One turning latch keeps the middle battery of a drone from lifting out. It is worked with bare or gloved fingers, in the rain.

It turns on an upright post. Origin is the axis, at the post's shoulder: 26 mm wide, with a spigot of 17 mm that rises 27 mm. On the spigot's end a screw holds a 22 mm washer over a rubber ring, 3 mm thick, which should be squeezed by 0.6 mm to keep the latch where it is set. A stop on the shoulder, 6 mm high, covers 12 degrees to either side of the +x direction.

The battery's lug occupies x = -49 to -27 and y = 14 to 25, and its top is at z = 32. Beyond x = -52 the battery's heat sink also stands out to y = 14, up to z = 31.5; above it the battery's wall is at y = 25. On the other side the rear wall of the nose hood stands at y = -25. Reach over the lug when shut, and free it within about 12 degrees of turn. In a downward jolt the battery pushes up with 140 N. Make the latch easy to see. We build 200 aircraft a year.

I make the latch a hollow moulded lever, 76 mm from pivot to tip, so that a finger turns it easily. To open it, a gloved finger goes behind an upright fin on its roof. Without the fin it wouldn't get behind the lever, which stands only about 7 mm above the heat sink and 12 mm from the battery's wall: a gloved fingertip is about 20 mm thick. The fin stands near the tip and rises 15 mm above it, 20 mm long and 2 mm thick at its root, with its face at y = -2; that leaves 27 mm for the finger. A push of 50 N halfway up, 8 mm above the roof, bends the fin's root with 30 MPa. Glass-filled PA6 in orange shows whether it is shut.

A tongue 14 mm wide reaches out to y = 20, so it covers 6 mm of the lug, with 0.8 mm of air above it. Turned by 12 degrees, it has left the lug. It widens to 20 mm where it leaves the body. There 140 N at its tip, 7 mm away, bends a section of 20 x 3 mm with 33 MPa, which this plastic bears. The roof behind it is cut open below and needs a pull test.

The body has 3 mm walls. Its top climbs from 34 mm behind the pivot to 39 mm at the tip, and its underside rises by 8 mm toward the tip. The hub has a 17.4 mm bore for the spigot. A well from above takes washer and rubber ring, and leaves a rim of only about 1.4 mm round them; its floor lies 2.4 mm under the spigot's end, which gives the 0.6 mm of squeeze. A notch underneath is 12 degrees wider than the post's stop and so limits the swing.

The part in CadQuery (millimetres):

```python
"""Centre latch."""

import math
import cadquery as cq


def sin(degrees):
    return math.sin(math.radians(degrees))


def cos(degrees):
    return math.cos(math.radians(degrees))


def tan(degrees):
    return math.tan(math.radians(degrees))


DRAFT = 0.6  # on the deep walls of mouldings; short ones have 1 or more
ARM_Z = 738
BEAM_H = 80
DECK_Z = ARM_Z + BEAM_H / 2
CAP_Z = 274
PLUG_Z = 313
LATCH_L = 76
LATCH_W = 26
LATCH_WALL = 3
LATCH_LIFT = 0.8
WEDGE_Z = 790
WEDGE_H = (39, 34)
WEDGE_TIP_W = 19
WEDGE_RISE = 8
WEDGE_RANGE = 12
WEDGE_TONGUE_X, WEDGE_TONGUE_Y = (-47, -33), 20  # reaches over the pack's lug
WEDGE_FIN_X, WEDGE_FIN_Y, WEDGE_FIN_H = (-72, -52), (-4, -2), 15  # a gloved finger gets behind it; its height is above the tip
LATCH_SPIGOT_D, SPIGOT_SINK, LATCH_STOP, LATCH_STOP_H = 17, 7, 12, 6  # the stop is a sector of twice that angle
LATCH_WASHER_D = 22
FRICTION_T = 3
FRICTION_SQUEEZE = 0.6
DECK_T = 4
MID_PACK_Z = DECK_Z + DECK_T + 1 - CAP_Z  # height of the battery's feet in the aircraft, as WEDGE_Z is that of the latch's origin


def outline(points):
    """A closed wire from corners (x, y, radius)."""
    path = cq.Workplane("XY")
    for k, (x, y, r) in enumerate(points):
        here = cq.Vector(x, y, 0)
        back, on = (
            (cq.Vector(*points[j % len(points)][:2], 0) - here).normalized()
            for j in (k - 1, k + 1)
        )
        half = math.degrees(back.getAngle(on)) / 2
        run = r / tan(half)
        start, end = here + back * run, here + on * run
        middle = here + (back + on).normalized() * (r * (1 / sin(half) - 1))
        path = path.lineTo(start.x, start.y) if k else path.moveTo(start.x, start.y)
        path = path.threePointArc((middle.x, middle.y), (end.x, end.y))
    return path.close()


def drafted_block(x, y, start, end):
    """A block between pairs of x and y, with 1 degree of draft from start to end."""
    return (
        cq.Workplane("XY", origin=(sum(x) / 2, sum(y) / 2, start))
        .rect(x[1] - x[0], y[1] - y[0])
        .extrude(end - start, taper=1)
    )


def latch_solid(plan, heights, wall):
    """A latch as a solid, or with a wall the room inside. Its pivot is the origin; it points to -x."""
    (tip, hub), half = heights, LATCH_W / 2
    profile = outline(plan)
    if wall:
        profile = profile.offset2D(-wall)
    above_roof = (
        cq.Workplane("XZ")
        .polyline([(-LATCH_L, tip - wall), (half, hub - wall), (half, 2 * tip), (-LATCH_L, 2 * tip)])
        .close()
        .extrude(LATCH_W, both=True)
    )
    solid = profile.extrude(tip + 1, taper=DRAFT).cut(above_roof)
    if wall:
        r = (LATCH_W - 0.5) / 2
        post = cq.Solid.makeCone(r, r - tip * tan(1), tip, cq.Vector(0, 0, tip), cq.Vector(0, 0, -1))
        return solid.cut(cq.Workplane(obj=post))
    return solid.faces(">Z").edges().fillet(1)


def latch_well(high):
    """Takes the friction ring and the washer."""
    floor = high - SPIGOT_SINK - FRICTION_T + FRICTION_SQUEEZE
    return (
        cq.Workplane("XZ")
        .polyline([(0, floor), (LATCH_WASHER_D / 2 + 0.2, floor), (LATCH_WASHER_D / 2 + 0.35, high + 3), (0, high + 3)])
        .close()
        .revolve(360, (0, 0, 0), (0, 1, 0))
    )


def latch_shell(plan, heights, swing):
    r = (LATCH_SPIGOT_D + 0.4) / 2
    bore = cq.Solid.makeCone(r, r - heights[1] * tan(1), heights[1])
    stop = (
        cq.Workplane("XY")
        .polyline([(0, 0), *[(LATCH_W * cos(a), LATCH_W * sin(a)) for a in (swing[0] - LATCH_STOP, swing[1] + LATCH_STOP)]])
        .close()
        .extrude(LATCH_STOP_H + 0.5, taper=1)
    )
    return (
        latch_solid(plan, heights, 0)
        .cut(latch_solid(plan, heights, LATCH_WALL))
        .cut(latch_well(heights[1]))
        .cut(cq.Workplane(obj=bore))
        .cut(stop)
    )


left, right = WEDGE_TONGUE_X
WEDGE_PLAN = [
    (-LATCH_L, LATCH_W / 2 - WEDGE_TIP_W, 5),
    (-20, -LATCH_W / 2, 60),
    (LATCH_W / 2, -LATCH_W / 2, LATCH_W / 2 - 0.5),
    (LATCH_W / 2, LATCH_W / 2, LATCH_W / 2 - 0.5),
    (right + 3, LATCH_W / 2, 2),
    (right, WEDGE_TONGUE_Y, 4),
    (left, WEDGE_TONGUE_Y, 4),
    (left - 3, LATCH_W / 2, 2),
    (-LATCH_L, LATCH_W / 2, 5),
]

ramp = (
    cq.Workplane("XZ")
    .polyline([(-LATCH_L, 0), (-LATCH_W, 0), (-LATCH_L, WEDGE_RISE)])
    .close()
    .extrude(LATCH_W, both=True)
)
lug_room = drafted_block(
    (left - 6, right + 6),
    (LATCH_W / 2 - 2 * LATCH_WALL, LATCH_W),
    0,
    MID_PACK_Z + PLUG_Z + LATCH_LIFT - WEDGE_Z,
)
fin = drafted_block(WEDGE_FIN_X, WEDGE_FIN_Y, WEDGE_H[0] - 2, WEDGE_H[0] + WEDGE_FIN_H)  # rooted in the sloping roof

result = latch_shell(WEDGE_PLAN, WEDGE_H, (-WEDGE_RANGE, 0)).cut(ramp).cut(lug_room).union(fin)
```
